A lifter's screw hangs on a hardworking friction cone, and this is the surface that the cone sits in. It must hold the load without power, yet let the motor drive the cone round on the way down, at 620 rpm for 13 s at a time.

Heights are below the cone's top face, on its axis. The steel cone is 31 mm across down to 1 mm, then narrows at 35 degrees to the axis, to 20 mm across at 8.9 mm. The aluminium plate around it has a 32 mm bore, with a floor at 7.5 mm and a 25 mm hole through that.

The axial load is up to 0.95 kN, and it drives back with 1.4 N mm for each newton. Grease is present; expect a friction of 0.08 to 0.14. The cone can lift out and drop back by 10 mm. 400 a year.

Steel turning on greased phosphor bronze wears slowly and doesn't seize, so the seat is a bronze ring, turned in one piece.

Its bore is a cone at the same 35 degrees, 29.6 mm across at the top and 21.9 mm at the bottom. The mean radius is 12.9 mm. At a friction of 0.08 it holds 0.08 x 12.9 / sin 35°, or 1.8 N mm per newton, which is 1.3 times what drives back. At 0.14 the ratio is 2.2. The angle is far too open to jam at such friction, so the cone lifts out freely.

The ring is 5.5 mm high and rests on the bore's floor. The load spreads over 311 mm² seen from above, about 3 MPa. The steel cone runs past the ring at both ends, so wear leaves no step in the bronze. The outside is 32.04 mm, a press fit that keeps the ring from turning.

CAD program (CadQuery, mm):

```python
"""Brake seat. z = 0 is the ring's top face, 2 mm below the cone's top face; up is +z."""

from math import radians, tan
import cadquery as cq

CONE_D = 31
CONE_LAND = 1
CONE_ANGLE = 35
SEAT_D = 32
SEAT_H = 5.5
SEAT_DROP = 2
SEAT_PRESS = 0.04


def cone_r(depth):
    return CONE_D / 2 - (depth - CONE_LAND) * tan(radians(CONE_ANGLE))


r = (SEAT_D + SEAT_PRESS) / 2

result = (
    cq.Workplane("XZ")
    .polyline([(cone_r(SEAT_DROP), 0), (r, 0), (r, -SEAT_H), (cone_r(SEAT_DROP + SEAT_H), -SEAT_H)])
    .close()
    .revolve(360, (0, 0, 0), (0, 1, 0))
)
```
